A plasma head needs a cover over its motor and wiring. It is divided along the middle of its roof, and one design must serve as both halves, so the yearly number is 600.

Heights are from the head's underside, which bolts flat to a robot bracket.

- Front: a plate 82 mm wide and 148 mm high, whose outline the cover continues.
- Length: 137 mm, from that plate to the head's rear face.
- Base and rear wall: 78.96 mm wide up to 12 mm height; the cover bears on them there.
- Rear wall above that: 77.8 mm wide, top at 145.9 mm.
- Threads: M4 in each side, 6 mm up and 124 mm apart, evenly about the middle of the length.

The motor inside gives off heat that must escape, and fingers must stay out. The wiring carries up to 10 kV, so the cover must be earthed. The cover carries nothing but itself. It goes on from above and comes off for service.

In one piece this would be a U with legs 147 mm deep and only 82 mm apart, which a press brake can't fold. Each half is therefore a single bend: one side and half the roof, to be welded to its twin along the top. The half is symmetrical about the middle of its length, so the same piece turned round makes the other side.

It is laser cut from 1.52 mm 5052-H32, an aluminium that bends and welds well, and anodised after welding. That thickness fills the step between the 82 mm outline and the 78.96 mm base.

Anodising insulates, so a cover coated all over isn't surely earthed. One of the welded cover's four screw holes is therefore masked on the outside before anodising, which leaves a bare ring 10 mm across. That hole goes to the front, where the screw enters the base. A toothed washer, 8 mm across, under that screw's head then joins the cover to the base. The base is anodised too, so its designer is asked to keep two places bare: the front thread on both sides, since the masked hole can come to either, and the 66 × 20 mm under the shaft block, which takes the earth lead. A meter must show no more than 0.1 ohm from the cover to the head's earth lead.

Thirty-three slots of 25 × 2.5 mm let the motor's heat out. They open about 20 cm² in each side and are too narrow for a finger.

The lower edge ends 0.8 mm above the underside, so it never bears on the robot's bracket. Holes of 5 mm for the M4 screws allow 0.5 mm of error each way. The length leaves 0.2 mm free at each end.

CAD program (CadQuery, mm):

```python
"""One half of the gun cover.

The origin is 48 mm above the head's underside, in the middle of the head's width and of the cover's length; y points up, z along the head.
"""

import cadquery as cq

SIDES = (-1, 1)
SHEET = 1.52  # all sheet metal, and its inner bend radius
GUN_W, GUN_H, GUN_L, AXIS_H = 82, 148, 163, 48
FRONT_T = 16
SUPPORT_T = 10
BASE_T = 12
FRAME_Z = FRONT_T + SUPPORT_T
COVER_HOLE = 5
COVER_MID, COVER_L, COVER_EDGE_Y = (FRAME_Z + GUN_L) / 2, GUN_L - FRAME_Z - 0.4, 0.8 - AXIS_H
COVER_SCREW_Y, COVER_SCREW_ZS = BASE_T / 2 - AXIS_H, [COVER_MID + s * 62 for s in SIDES]
SLOT, SLOT_PITCH, SLOT_COUNT, SLOT_MID_Y = (25, 2.5), (36.5, 9.6), (3, 11), 14.5


# one of two like halves, welded along the top, since the brake can't fold so deep a U
x, top = GUN_W / 2, GUN_H - AXIS_H
cover = (
    cq.Workplane("XY")
    .moveTo(x, COVER_EDGE_Y)
    .lineTo(x, top - 2 * SHEET)
    .tangentArcPoint((x - 2 * SHEET, top), relative=False)
    .lineTo(0, top)
    .lineTo(0, top - SHEET)
    .lineTo(x - 2 * SHEET, top - SHEET)
    .tangentArcPoint((x - SHEET, top - 2 * SHEET), relative=False)
    .lineTo(x - SHEET, COVER_EDGE_Y)
    .close()
    .extrude(COVER_L / 2, both=True)
)
slots = (
    cq.Workplane("ZY", origin=(0, SLOT_MID_Y, 0))
    .rarray(*SLOT_PITCH, *SLOT_COUNT)
    .slot2D(*SLOT)
    .extrude(-GUN_W)
)
# for the earth, a ring of 10 round one of the welded cover's four holes is masked on the outside before anodising
screw_holes = (
    cq.Workplane("ZY")
    .pushPoints([(z - COVER_MID, COVER_SCREW_Y) for z in COVER_SCREW_ZS])
    .circle(COVER_HOLE / 2)
    .extrude(-GUN_W)
)
cover = cover.cut(slots).cut(screw_holes)

result = cover
```
